A servo motor's front bearing needs a cover that clamps its outer ring, against 75 N of preload, and carries the shaft's oil seal. Taking the bearing's front face as zero and measuring forwards, the cover sits in a recess 65 mm across and 5 mm deep, with M3 threads at 29.25 mm radius every 90°; the bearing is 47 mm outside, its outer ring begins at 38.4 mm diameter, and a 1.5 mm O-ring round its edge must be squeezed. A shim behind the bearing is chosen from 0.1 to 0.4 mm, so that the cover clamps the ring and doesn't stop on the recess's floor first. A circlip turning with the shaft sweeps 27 mm up to 1.2 mm, the 19 × 35 × 6 seal runs on a 19 mm shaft, and the coupling's seat begins at 10 mm; coolant splashes the front, and 6,000 covers are made a year.

The cover must press on one ring and miss everything that turns. Its back is flat for the outer ring and the O-ring, and relieved 0.6 mm deep inside 39 mm, so that it stays off the bearing's shield and inner ring. A 31 mm opening clears the circlip.

The seal needs more depth than the recess offers. A 40 mm boss therefore stands 9 mm forward, 1 mm short of the coupling's seat, with 2.5 mm of wall round the seal. A lip behind the seal stops it 2.5 mm from the bearing.

I die cast it in A380 and turn only rim, back, seal seat, the 31 mm opening and the boss's end. The plate is 4.5 mm thick, with pockets 2.5 mm deep on both sides of 4 mm ribs to keep the casting thin. Notches leave 1.5 mm under the screws, so 3 mm heads end flush with the plate.

The part in build123d (millimetres):

```python
"""Bearing cover. Z is the shaft's axis, with 0 at the bearing's front face; forwards is -Z."""

import functools
import math
from build123d import *

STOCK = 0.5  # left on castings where they are machined
PLAY = 0.04  # off the radius of the rim, for the recess
COVER_D, COVER_T = 65, 4.5
COVER_BOSS_D, COVER_BOSS_H = 40, 9
COVER_SCREW_R, COVER_NOTCH, COVER_SEAT_T = 29.25, 7.5, 1.5
COVER_POCKET = (21.5, 30, 2.5)  # inner and outer radius, depth
COVER_POCKET_ANGLE, COVER_RIB = 31, 4
OIL_SEAL = (19, 35, 6)
OIL_SEAL_AT = -8.5
COVER_LIP_D, COVER_RELIEF_D = 31, 39
UP = (Align.CENTER, Align.CENTER, Align.MIN)
DOWN = (Align.CENTER, Align.CENTER, Align.MAX)


def polar(r, degrees):
    return r * math.cos(math.radians(degrees)), r * math.sin(math.radians(degrees))


def half_section(*points):
    """An outline of (radius, z) or (radius, z, corner radius) points, to revolve about Z."""
    with BuildSketch(Plane.XZ) as section:
        Polygon(*[p[:2] for p in points], align=None)
        for p in points:
            if len(p) > 2:
                fillet(section.vertices().sort_by_distance((p[0], p[1], 0))[0], p[2])
    return section.sketch


def drafted(sketch, z0, z1, angle):
    """The sketch, at z0, drawn out to z1 and narrowing on its way."""
    solids = []
    for face in sketch.faces():
        face = face if face.normal_at().Z * (z1 - z0) > 0 else -face
        solids.append(Solid.extrude_taper(face.moved(Pos(0, 0, z0)), (0, 0, z1 - z0), angle))
    return solids


def cored(r, mouth, floor, corner=None):
    """The wall of a cast bore from its mouth, where its radius is r, to its floor, with the draft that a core needs."""
    return [(r, mouth), (r - round(math.sqrt(abs(floor - mouth)) / 6, 2), floor, *filter(None, [corner]))]


def proud(r, tip, root, corner=None):
    """The outside of a cast spigot from its tip, where its radius is r, to its root, with its draft."""
    return [(r, tip), (r + round(math.sqrt(abs(root - tip)) / 12, 2), root, *filter(None, [corner]))]


def notches(r, count, first, width):
    """Round-ended slots that open outward from a bolt circle."""
    with BuildSketch() as sketch:
        with PolarLocations(r + 10, count, first):
            SlotCenterToCenter(20, width)
    return sketch.sketch


SEAL_SEAT_END = OIL_SEAL_AT + OIL_SEAL[2]
COVER_BORE_CUT = [(OIL_SEAL[1] / 2 + 0.4, -COVER_BOSS_H), (OIL_SEAL[1] / 2, 0.4 - COVER_BOSS_H), (OIL_SEAL[1] / 2, SEAL_SEAT_END), (COVER_LIP_D / 2, SEAL_SEAT_END), (COVER_LIP_D / 2, 0)]
COVER_RIM_R = (COVER_D - 2 * PLAY) / 2
COVER_RIM_CUT = [(COVER_RIM_R - 0.3, 0), (COVER_RIM_R, -0.3), (COVER_RIM_R, -COVER_T - 0.5)]
COVER_RELIEF = 0.6  # keeps the cover off the bearing's shield and inner ring


@functools.cache
def bearing_cover_casting():
    inner, outer, depth = COVER_POCKET
    rim, boss, seat = COVER_D / 2 + STOCK, COVER_BOSS_D / 2, OIL_SEAL[1] / 2
    with BuildSketch() as pockets:
        for angle in range(0, 360, 90):
            Polygon((0, 0), polar(45, angle - COVER_POCKET_ANGLE), polar(45, angle + COVER_POCKET_ANGLE), align=None)
        Circle(outer, mode=Mode.INTERSECT)
        Circle(inner, mode=Mode.SUBTRACT)
        for angle in (0, 90):
            Rectangle(COVER_D, COVER_RIB, rotation=angle, mode=Mode.SUBTRACT)
        fillet(pockets.vertices(), 1.6)
    with BuildPart() as part:
        revolve(half_section(
            *cored(COVER_RELIEF_D / 2, STOCK, -COVER_RELIEF)[::-1], *proud(rim, -COVER_T, STOCK)[::-1], *proud(boss, -COVER_BOSS_H - STOCK, -COVER_T, 1)[::-1],
            *cored(seat - STOCK / 2, -COVER_BOSS_H - STOCK, SEAL_SEAT_END - STOCK, 0.5), *cored(COVER_LIP_D / 2 - STOCK, SEAL_SEAT_END - STOCK, -COVER_RELIEF)), Axis.Z)
        add(drafted(pockets.sketch, -COVER_T, depth - COVER_T, 10), mode=Mode.SUBTRACT)
        fillet([e for e in part.edges() if abs(e.bounding_box().min.Z - depth + COVER_T) < 0.01 and e.bounding_box().size.Z < 0.01], 0.8)
        add(drafted(notches(COVER_SCREW_R, 4, 45, COVER_NOTCH), -COVER_T, -COVER_SEAT_T, 5), mode=Mode.SUBTRACT)
    return part.part


with BuildPart() as part:
    add(bearing_cover_casting())
    for z, side in ((0, UP), (-COVER_BOSS_H, DOWN)):
        with Locations((0, 0, z)):
            Cylinder(COVER_D, 2, align=side, mode=Mode.SUBTRACT)
    revolve(half_section(*COVER_RIM_CUT, (COVER_D, COVER_RIM_CUT[-1][1]), (COVER_D, 0)), Axis.Z, mode=Mode.SUBTRACT)
    revolve(half_section(*COVER_BORE_CUT, (0, 0), (0, -COVER_BOSS_H)), Axis.Z, mode=Mode.SUBTRACT)
    with PolarLocations(COVER_SCREW_R, 4, 45):
        Hole(3.4 / 2)

result = part.part
```
